We need the hollow output spindle for the last axis of a welding robot: ±200° at up to 520°/s, 400 a year.

Dimensions run along the axis from the wrist's bend axis. Two 55 × 72 × 9 angular-contact bearings sit at 162 to 171 and 175 to 184, with a steel spacer, 60 across and 3.98 long, between their inner rings. A gear at the rear, with a 55.04 recess from 157.5 to 162, is screwed to the spindle and must clamp the bearings' inner rings. A 60 × 72 × 7 lip seal runs at 184 to 191, and the fixed housing ends at 191. A fixed tube 39.6 across enters from the rear and ends at 193, and its O-ring seals against the spindle at 176. The torch mount sits on the front face at 200: 90 across, spigot 39.9, six M4 on a 76 circle, one 4 mm dowel. A second 4 mm hole at radius 40.5 takes the zeroing pin. Load is 8.8 N m of tilt, and 12 N m of drive torque at peak.

Bearings, lip seal and O-ring all run on this one piece, so they must share an axis. I turn it from C45 and finish bearing seat, seal track and bore in one chucking. It is blackened against rust.

The bore is 40, 0.2 clear of the fixed tube all round. The bearing seat is 55.01, a light press, and ends in a 60 mm shoulder at 184 that is also the seal's track. The flange starts at 192, 1 mm off the housing.

The rear end stops at 158, half a millimetre short of the gear's recess floor. The gear therefore pulls up on the inner rings and not on the spindle. Its six M3 screws lie on a 47.5 circle, in the middle of the 7.5 mm wall. At 3 kN each, their grip on the rings, 29 mm from the axis, holds 6 × 3,000 × 0.15 × 0.029 = 78 N m, against 12. The flange's threads and pin holes go right through its 8 mm.

The model, in CadQuery:

```python
"""Spindle."""

import math
import cadquery as cq

FLANGE_REACH = 200  # the wrist's bend axis to the front face


def polar(radius, angle, centre=(0, 0)):
    return centre[0] + radius * math.cos(math.radians(angle)), centre[1] + radius * math.sin(math.radians(angle))


def circle(d, count, start=0, centre=(0, 0)):
    return [polar(d / 2, start + 360 * k / count, centre) for k in range(count)]


def turned(profile):
    """A body of revolution about z from points (diameter, z)."""
    return cq.Workplane("XZ").polyline([(d / 2, z) for d, z in profile]).close().revolve(360, (0, 0), (0, 1))


def point(d):
    """The length of a 140 degree drill point."""
    return d / 2 * math.tan(math.radians(20))


SPINDLE_END = 158
SPINDLE_BORE = 40
LEAD = 0.5  # lead-in chamfer on each open edge
TWIST_GEAR_SCREWS = circle(47.5, 6)
TOOL_PCD = 76
TOOL_SCREWS, TOOL_DOWEL, TWIST_ZERO = circle(TOOL_PCD, 6), [polar(TOOL_PCD / 2, 90)], [polar(40.5, 150)]

outside = [
    (55.01 - 2 * LEAD, SPINDLE_END), (55.01, SPINDLE_END + LEAD), (55.01, 184),
    (60 - 2 * LEAD, 184), (60, 184 + LEAD), (60, 192),
    (90 - 2 * LEAD, 192), (90, 192 + LEAD), (90, FLANGE_REACH - LEAD), (90 - 2 * LEAD, FLANGE_REACH),
]
inside = [
    (SPINDLE_BORE + 2 * LEAD, SPINDLE_END), (SPINDLE_BORE, SPINDLE_END + LEAD),
    (SPINDLE_BORE, FLANGE_REACH - LEAD), (SPINDLE_BORE + 2 * LEAD, FLANGE_REACH),
]
spindle = turned(outside + inside[::-1])

# gear screws: M3, 8 deep, with the tap drill running on below the thread
core, deep = 2.5, 9.5
gear_screw = turned([(0, 0), (3, 0), (3, 8), (core, 8), (core, deep), (0, deep + point(core))])
for x, y in TWIST_GEAR_SCREWS:
    spindle = spindle.cut(gear_screw.translate((x, y, SPINDLE_END)))

# tool screws, dowel and zero pin, through the flange
result = (
    spindle.copyWorkplane(cq.Workplane("XY", origin=(0, 0, FLANGE_REACH)))
    .pushPoints(TOOL_SCREWS + TOOL_DOWEL + TWIST_ZERO)
    .hole(4, 10)
)
```
